- Holds camera, sensor board and main board of a small robot as one unit that can be tested before it goes in.
- Datum: ball centre; z forward along the lens axis, y up.
- Camera: board front at z = 28, screws at x = ±10, y = 0; lens holder 14 mm across, pointing forward. Its 15 mm square base, and the filter coil above that up to y = 12, reach forward to z = 31.
- Sensor board: 24.4 x 10, back at z = 39.3, centre y = -11.3, holes at x = ±9.4, y = -9.1. Its lead runs rearward.
- Main board: 36 x 36, front face at z = 21.2, centre y = 7.5, holes at x = ±14.5, y = -7 and 13.5.
- Frame: two posts at x = ±14.5, y = -14.5, z = 35.1. Their tops lie in a plane that the lens axis leaves at 21°, and are screwed from above.
- Load: 30 N rearward on the lens. The housing can support the top edge from behind.
- All screws 2 mm. Yearly need 50,000.

Three boards at three depths on one axis suggest a single plate with posts on both faces, all drawn along the lens axis. I mould it in black PC-ABS, which is tougher than plain ABS under the lens push and keeps stray light down.

The plate is 35 x 29.6 mm and 2 mm thick, at z = 31.5. A 14.3 mm hole passes the lens holder. Posts of 4.2 mm reach back 3.5 mm to the camera and 10.3 mm to the main board, and forward 5.8 mm to the sensor board. A 10 mm wide notch in the lower edge lets the sensor lead through.

Two feet, 1.6 mm thick, stand at 21° to the lens axis so that they lie flat on the frame's posts. Their screw slots are open to the front.

The feet hold the bottom only. The plate therefore runs up to y = 16.3, where the housing can back it against a push on the lens.

The part in FreeCAD (millimetres):

```python
"""Front bracket. Carries camera, sensor board and main board; stands along the lens axis."""

from math import radians, tan
import FreeCAD as App
import Part
from FreeCAD import Vector

DRAFT, FINE_DRAFT = 1.0, 0.6
BOSS_D = 4.2
PILOT_D = 1.7
CLEAR_D = 2.2
SEAM_TILT = 14  # the frame's plane dips so many degrees toward the front
LENS_RISE = SEAM_TILT + 7
DECK_HALF = 17.5
FOOT_X, FOOT_Y, FOOT_Z, FOOT_T = 14.5, -38, -1, 1.6  # where the bracket stands, in the frame's axes: from the ball's centre, y rearward, z up and square to the frame
MAIN_Y = 7.5
MAIN_Z = 21.2
MAIN_HOLES = [(x, y) for x in (-14.5, 14.5) for y in (-14.5, 6)]
SENSOR_Y = -11.3
SENSOR_Z = 39.3
SENSOR_HOLES = [(-9.4, 2.2), (9.4, 2.2)]
BRACKET_Z = 31.5
BRACKET_T = 2
BRACKET_Y = 1.5
BRACKET_H = 29.6
CAMERA_Z = 28
CAMERA_SCREW_X = 10
HOLDER_D = 14
FAR = 60


def lean(height, draft=DRAFT):
    return abs(height) * tan(radians(draft))


def radial(rise):
    """The plane through the ball's centre whose z looks forward, so many degrees above the frame's plane."""
    return App.Placement(Vector(0, 0, 0), App.Rotation(Vector(1, 0, 0), 90 - rise))


def post(x, y, tip, root, d=BOSS_D, draft=FINE_DRAFT):
    """A drafted round post, d across at its free end."""
    return Part.makeCone(d / 2 + lean(tip - root, draft), d / 2, abs(tip - root),
                         Vector(x, y, root), Vector(0, 0, tip - root))


def pilot(x, y, mouth, end, d=PILOT_D):
    """The drafted hole of a thread-forming screw, d across at the middle of the thread."""
    return post(x, y, end, mouth, d - 2 * lean(abs(end - mouth) - 1.5 * d))


def rounded_rectangle(x, y, z, w, l, r):
    """A level outline, w by l about its centre, with corners of radius r."""
    x0, x1, y0, y1 = x - w / 2, x + w / 2, y - l / 2, y + l / 2
    up = Vector(0, 0, 1)
    return Part.Wire([
        Part.makeLine(Vector(x0 + r, y0, z), Vector(x1 - r, y0, z)),
        Part.makeCircle(r, Vector(x1 - r, y0 + r, z), up, 270, 360),
        Part.makeLine(Vector(x1, y0 + r, z), Vector(x1, y1 - r, z)),
        Part.makeCircle(r, Vector(x1 - r, y1 - r, z), up, 0, 90),
        Part.makeLine(Vector(x1 - r, y1, z), Vector(x0 + r, y1, z)),
        Part.makeCircle(r, Vector(x0 + r, y1 - r, z), up, 90, 180),
        Part.makeLine(Vector(x0, y1 - r, z), Vector(x0, y0 + r, z)),
        Part.makeCircle(r, Vector(x0 + r, y0 + r, z), up, 180, 270),
    ])


def rib(x, y, tip, root, w, l, draft, corner):
    """A drafted rib or pad, w by l at its free end."""
    grow = lean(tip - root, draft)
    foot = rounded_rectangle(x, y, root, w + 2 * grow, l + 2 * grow, corner + grow)
    end = rounded_rectangle(x, y, tip, w, l, corner)
    return Part.makeLoft([foot, end], True, True)


def forked_foot(x):
    """A flat foot, its slot open to the front, in the frame's axes."""
    front, back = FOOT_Y + 1.1 - 3, FOOT_Y + 1.1 + 3
    half, r = 5.6 / 2, CLEAR_D / 2
    outline = Part.makePolygon([Vector(x + dx, y, FOOT_Z) for dx, y in (
        (r, FOOT_Y), (r, front), (half, front), (half, back),
        (-half, back), (-half, front), (-r, front), (-r, FOOT_Y))])
    slot_end = Part.Arc(Vector(x - r, FOOT_Y, FOOT_Z), Vector(x, FOOT_Y + r, FOOT_Z),
                        Vector(x + r, FOOT_Y, FOOT_Z)).toShape()
    return Part.Face(Part.Wire(outline.Edges + [slot_end])).extrude(Vector(0, 0, FOOT_T))


face, band = BRACKET_Z + BRACKET_T, radial(LENS_RISE).inverse().toMatrix()
plate = rounded_rectangle(0, BRACKET_Y, BRACKET_Z, 2 * DECK_HALF, BRACKET_H, 2)
bracket = Part.Face(plate).extrude(Vector(0, 0, BRACKET_T))
# two forked feet, level with the frame
for x in (-FOOT_X, FOOT_X):
    bracket = bracket.fuse(forked_foot(x).transformed(band))
bracket = bracket.removeSplitter()
for x in (-FOOT_X - 0.5, FOOT_X + 0.5):
    below = Part.makeBox(6.6, 2 * FAR, 10, Vector(x - 3.3, -FAR, FOOT_Z - 10))
    bracket = bracket.cut(below.transformed(band))

posts, holes = [], []
for x, y in MAIN_HOLES:
    posts.append(post(x, MAIN_Y + y, MAIN_Z, BRACKET_Z))
    holes.append(pilot(x, MAIN_Y + y, MAIN_Z, BRACKET_Z))
for x in (-CAMERA_SCREW_X, CAMERA_SCREW_X):
    posts.append(post(x, 0, CAMERA_Z, BRACKET_Z))
    posts.append(post(x, 0, face + 2, face))
    holes.append(pilot(x, 0, CAMERA_Z, face + 2))
for x, y in SENSOR_HOLES:
    posts.append(post(x, SENSOR_Y + y, SENSOR_Z, face))
    holes.append(pilot(x, SENSOR_Y + y, SENSOR_Z, BRACKET_Z))
holes.append(Part.makeCylinder((HOLDER_D + 0.3) / 2, BRACKET_T, Vector(0, 0, BRACKET_Z)))
# way for the sensor board's lead
holes.append(rib(0, SENSOR_Y - 3, face, BRACKET_Z, 10, 10, DRAFT, 1))

bracket = bracket.multiFuse(posts).removeSplitter()
for hole in holes:
    bracket = bracket.cut(hole)

result = bracket.removeSplitter()
Part.show(result)
```
